This clip anchors the root of an air bellows on the back of a rehabilitation glove. It takes the bellows' whole thrust.

Datum: the cloth's upper face at the clip's middle; "ahead" is toward the fingertip.
- The bellows' neck is 12 mm across, with its axis 13 mm up. A hard cap inside keeps it from flattening.
- The neck is plain from 3.4 mm behind to 3.8 mm ahead. A 15 mm flange follows behind. Ahead, 19 mm folds reach down to 3.5 mm above the cloth.
- The bellows arrives with both ends closed, from the little finger's side.
- The cloth is 2 mm thick, squeezed to 1.4. The plate under it is 1.6 mm thick, with 3 mm holes at 3.3 mm left and right and one 8.5 mm ahead. They are countersunk to 4.2 mm below.
- Thrust: 20 N rearward and 13 N forward, 175,000 times a year.
- 3,000 a year.

Thrust at 14 mm above the cloth's middle tips the clip with 20 x 14 = 280 N mm. Two studs in one row can't hold that, so a toe runs forward under the folds to a third stud. That stud takes 280 / 8.5 = 33 N.

The toe is about 2.7 mm high where it leaves the clip and slopes down ahead, so it clears the folds by 1 mm. Bending there is 33 x 5.25 N mm on 8.4 x 2.7 mm, or 17 MPa. Inside the pocket an R2 fillet eases the corner between toe and web.

The neck must enter sideways, so the clip is a hook with a 12.2 mm bore and a mouth 9.4 mm high. The stiffened neck can't give, so the hook opens by 2.6 mm. I estimate 2% strain. Moulded acetal takes that once, and its 1.65 mm band keeps the hook springy.

The clip is 6.5 mm wide and fits between flange and folds. Pockets from both faces leave 1.6 mm walls. The 2.8 mm studs are moulded straight, then heat-staked flush.

CAD program (CadQuery, mm):

```python
"""End clip."""

import math
import cadquery as cq

END_CLIP_W = 6.5
AXIS_H = 13                     # bellows axis above the cloth
NECK_D = 12
END_BAND_D, HOOK_END = 15.5, 50
STEP_W, STEP_DEPTH = 1.3, 0.2                       # the step round an end clip's front edge
FOOT_W, FOOT_H, CLIP_WALL, CLIP_WEB = 19, 7.5, 1.6, 1.6
STUD_D = 2.8
STUD_X = 3.3
HEAD_D, HEAD_H = 4.2, 0.7                   # staked head, flush with its plate
TOE_W, TOE_L, TOE_H, TOE_TIP_H, TOE_STUD = 9, 11.5, 3, 1.8, 8.5
TOE_R = 2                                             # between the toe and the clip's web
END_PLATE_T = 1.6
STUDS = [(-STUD_X, 0), (STUD_X, 0)]
END_STUDS = [*STUDS, (0, -TOE_STUD)]
CLIP_BORE = NECK_D + 0.2
DRAFT = 0.6
TAPER = math.tan(math.radians(DRAFT))
CLOTH_T = 2
SQUEEZE = 0.6                                   # what staking takes out of the cloth's foam
PLATE_DEPTH = CLOTH_T - SQUEEZE


def polar(radius, degrees):
    """A point of a clip's profile, so many degrees from the crown toward the little finger."""
    angle = math.radians(degrees)
    return (-radius * math.sin(angle), AXIS_H + radius * math.cos(angle))


def flank(radius):
    """How far from the crown a band runs out into the straight side of its foot."""
    return math.degrees(math.atan2(AXIS_H, FOOT_W / 2) - math.acos(radius / math.hypot(AXIS_H, FOOT_W / 2))) + 90


def upright(wire, y, length, draft):
    """A profile stood across the digit at y, drawn out toward its tip with its walls leaning in."""
    inset = length * math.tan(math.radians(draft))
    tip = wire.offset2D(-inset, "intersection")[0].moved(cq.Location((0, 0, length)))
    solid = cq.Solid.makeLoft([wire, tip])
    return cq.Workplane(obj=solid.moved(cq.Plane.named("XZ", (0, y, 0)).location))


def studs(places, plate_t):
    length = PLATE_DEPTH + plate_t
    stud = (
        cq.Workplane("XZ")
        .polyline([
            (0, 0.5),
            (STUD_D / 2, 0.5),
            (STUD_D / 2, HEAD_H - length),
            (HEAD_D / 2, -length),
            (0, -length),
        ])
        .close()
        .revolve(360, (0, 0, 0), (0, 1, 0))
    )
    return [stud.translate((x, y, 0)) for x, y in places]


width, band = END_CLIP_W, END_BAND_D
r, foot, bore, side = band / 2, FOOT_W / 2, CLIP_BORE, flank(band / 2)

notch = math.sqrt((bore / 2) ** 2 - (AXIS_H - FOOT_H) ** 2)     # where the bore breaks through the foot's top
profile = (
    cq.Workplane("XY")
    .moveTo(*polar(bore / 2, HOOK_END))
    .lineTo(*polar(r, HOOK_END))
    .threePointArc(polar(r, 0), polar(r, -side))
    .lineTo(foot, 0)
    .lineTo(-foot, 0)
    .lineTo(-foot, FOOT_H)
    .lineTo(-notch, FOOT_H)
    .threePointArc(polar(bore / 2, -90), polar(bore / 2, HOOK_END))
    .close()
    .val()
)
profile = profile.fillet2D(0.6, [v for v in profile.Vertices() if abs(v.X) > foot - 0.01])

inner, roof = foot - CLIP_WALL, FOOT_H - CLIP_WALL
core = (
    cq.Sketch()
    .polygon([
        (-inner, CLIP_WALL),
        (inner, CLIP_WALL),
        (r - CLIP_WALL, AXIS_H),
        (0, AXIS_H),
        (0, roof),
        (-inner, roof),
        (-inner, CLIP_WALL),
    ])
    .push([(0, AXIS_H)])
    .circle(bore / 2 + CLIP_WALL, mode="s")
    .reset()
    .vertices()
    .fillet(0.4)
    .reset()
    .wires()
    .val()
)

half = upright(profile, 0, width / 2, DRAFT)
pocket = upright(core, width / 2, (width - CLIP_WEB) / 2, 1)
clip = half.union(half.mirror("XZ")).cut(pocket).cut(pocket.mirror("XZ"))

# the step round the front edge
step_r = r - STEP_DEPTH
step = (
    cq.Workplane("XZ", origin=(0, -width / 2, 0))
    .moveTo(*polar(step_r, -side))
    .lineTo(*polar(band, -side))
    .threePointArc(polar(band, 0), polar(band, HOOK_END + 5))
    .lineTo(*polar(step_r, HOOK_END + 5))
    .threePointArc(polar(step_r, 0), polar(step_r, -side))
    .close()
    .extrude(-STEP_W)
)
clip = clip.cut(step)

# the toe
toe = (
    cq.Workplane("XZ", origin=(0, 0, TOE_H / 2))
    .rect(TOE_W, TOE_H)
    .workplane(offset=TOE_L)
    .center(0, TOE_L * TAPER + (TOE_TIP_H - TOE_H) / 2)
    .rect(TOE_W - 2, TOE_TIP_H)
    .loft()
)
clip = (
    clip.union(toe)
    .edges(cq.selectors.BoxSelector(
        (-TOE_W / 2, -CLIP_WEB / 2 - 0.01, 0),
        (TOE_W / 2, -CLIP_WEB / 2 + 0.01, TOE_H),
    ))
    .fillet(TOE_R)
)

for pin in studs(END_STUDS, END_PLATE_T):
    clip = clip.union(pin)

result = clip
```
